Design the cover for the thumb side of a prosthetic palm, 10 a year, seen by everyone and pressed with up to 20 N anywhere, its free rear end included. In mm from the wrist face (x), with y toward the little finger and z toward the palm side, its outside continues the palm's surface: outermost y about −36, crown at z = 52.5 near x = 26 and 42.6 at x = 96. Three seats with 2.2 holes support it at (31, −27.5, 38.7), (47, −28, 36) and (92.5, −15.8, 35); screws of 2 mm come up through them by 4. The thumb's root sweeps the space inward of a line through (14, −17), (40, −24) and (74, −9). Ahead, the next cover's edge runs from (98.6, −26) in a curve through (102.8, −21) and (104.3, −14) to (104.6, −9). Inward of the front end, another cover's edge lies at y of about −5 from x = 86 on. The cover should reach back to about x = 14.

This is a curved skin on three bosses. Ten a year means filament printing, in ABS that is sanded and painted white; it is printed outside up, so the supports mark only the inside.

The general wall is 1.6 mm. Each boss is 5.5 mm across, stands on its seat and has a 1.6 mm pilot hole 4.6 mm deep, so the screws come from below and none shows.

The rear end is the weak place. It stands free for about 17 mm behind the first seat, and a 20 N press on its end gives 20 × 17 = 340 N·mm at the boss. There the wall is thickened inward to 2.3 mm above z = 39.5. A 1.6 mm wall would see twice the stress, since (2.3 / 1.6)² = 2.1.

The inner edge curves round the thumb's sweep, and the plan's corners are blended over 2.5 mm.

The part in CadQuery (millimetres):

```python
"""Thenar shell."""

import math
import cadquery as cq

PILOT = 1.6
BOSS_D = 7

KNUCKLE_Z = 28
PAIRS = {"Thumb side": (117.5, -18.5, -1)}  # outer knuckle x and y, outward
DECK_Z = (3, 7)
COVER_SCREWS = {"Thenar shell": ("Thumb side", 25, 2.7)}
PALM_WALL, PALM_MID, SHELL_CORNER = 1.6, 26, 2.5
PALM_SKIN = [(x, y0, y1, z0, z1, (3, 3.5), PALM_MID) for x, y0, y1, z0, z1 in (
    (-2, -24, 38, 4, 50), (12, -28, 44, 2.6, 52), (26, -33, 50, 0.8, 52.5), (40, -36, 55, 0, 50), (54, -35.5, 58, 0, 43.5),
    (68, -34, 59, 0, 41.2), (82, -32.5, 59, 0, 41.8), (96, -31, 59, 0, 42.6), (110, -29.5, 59, 0, 42.6), (124, -28.5, 58.5, 0, 42.4))]
WING_WALL = 2.3
THENAR_PLAN = [[(14.4, -17.6), (17, -18.6), (22, -21), (30, -24), (40, -25), (50, -23.4), (62, -16), (74, -10), (88, -8), (101, -9)], [(103, -11), (101, -20.5), (96, -26), (93, -28.4)],
               [(84, -29.3), (76, -30.2), (68, -31.4), (60, -33.1), (52, -35.8)], [(50, -42)], [(14.4, -42)]]  # the third run blunts the rim
THENAR_RIM = [(13, 46.4), (18, 43.8), (26, 40), (39, 35.4), (50, 33), (60, 33), (74, 34), (90, 34.5), (105, 35)]
THENAR_POSTS = [(31, -27.5, 38.7), (47, -28, 36)]
THENAR_TAIL = (10, THENAR_POSTS[0][0], 39.5, 52)  # the wall is WING_WALL thick where it stands free behind its first post: x and z from, to
COVER_THREAD = 4


def contour(*runs, corner):
    """A flat outline from runs of points: each run is a smooth curve, and straight lines join them; corners are blended over this reach."""
    edges = []
    for run, following in zip(runs, runs[1:] + runs[:1]):
        if len(run) > 1:
            edges.append(cq.Edge.makeSpline([cq.Vector(*p) for p in run]))
        edges.append(cq.Edge.makeLine(cq.Vector(*run[-1]), cq.Vector(*following[0])))
    kept = []
    for edge in edges:
        cut = min(corner / edge.Length(), 0.4)
        kept.append(edge.trim(edge.paramAt(cut), edge.paramAt(1 - cut)))
    blended = []
    for k, edge in enumerate(edges):
        blended.append(cq.Edge.makeBezier([kept[k - 1].endPoint(), edge.startPoint(), kept[k].startPoint()]))
        blended.append(kept[k])
    return cq.Wire.assembleEdges(blended)


def section(x, y0, y1, z0, z1, n, mid, count=24):
    """A rounded outline across x. n: 2 is an ellipse, 4 nearly square, (above, below); mid: its widest line."""
    points = []
    for k in range(count):
        angle = math.radians(90 + 360 * k / count)
        c, s = math.cos(angle), math.sin(angle)
        power = n[s < 0]
        r = (abs(c) ** power + abs(s) ** power) ** (-1 / power)
        points.append(cq.Vector(x, (y0 + y1) / 2 + r * c * (y1 - y0) / 2, mid + r * s * (z1 - mid if s > 0 else mid - z0)))
    return cq.Wire.assembleEdges([cq.Edge.makeSpline(points, periodic=True, parameters=list(range(count + 1)))])


def skin(rows, wall=0):
    """The smooth body through rows (x, y0, y1, z0, z1, n, mid); with a wall, the room inside it."""
    inset = []
    for k, row in enumerate(rows):
        a, b = rows[max(k - 1, 0)], rows[min(k + 1, len(rows) - 1)]
        sides = [row[i] + wall * math.hypot(1, (b[i] - a[i]) / (b[0] - a[0])) * (1 if i % 2 else -1) for i in range(1, 5)]
        past = bool(wall) * ((k == len(rows) - 1) - (k == 0)) * 0.5
        inset.append((row[0] + past, *sides, *row[5:]))
    return cq.Workplane(obj=cq.Solid.makeLoft([section(*row) for row in inset]))


def deck_spot(pair, behind, inward):
    x, y, side = PAIRS[pair]
    return (x - behind, y - side * inward, KNUCKLE_Z + DECK_Z[1])


posts = [*THENAR_POSTS, deck_spot(*COVER_SCREWS["Thenar shell"])]

x0, x1, z0, z1 = THENAR_TAIL
tail = (
    cq.Workplane("XY")
    .box(x1 - x0, 60, z1 - z0, centered=False)
    .translate((x0, -60, z0))
    .cut(skin(PALM_SKIN, WING_WALL))
)

room = skin(PALM_SKIN, PALM_WALL).cut(tail)
for post in posts:
    room = room.cut(cq.Workplane("XY", origin=post).circle(BOSS_D / 2 - 0.75).extrude(20))

plan = (
    cq.Workplane(obj=contour(*THENAR_PLAN, corner=SHELL_CORNER).translate(cq.Vector(0, 0, PALM_MID - 1)))
    .toPending()
    .extrude(70 - (PALM_MID - 1))
)

# All that lies above the rim
above = (
    cq.Workplane("XZ")
    .spline(THENAR_RIM)
    .lineTo(THENAR_RIM[-1][0], 120)
    .lineTo(THENAR_RIM[0][0], 120)
    .close()
    .extrude(80, both=True)
)

result = skin(PALM_SKIN).intersect(plan).intersect(above).cut(room)

# The pilot holes, from below
for post in posts:
    result = result.cut(cq.Workplane("XY", origin=post).circle(PILOT / 2).extrude(COVER_THREAD + 0.6))
```
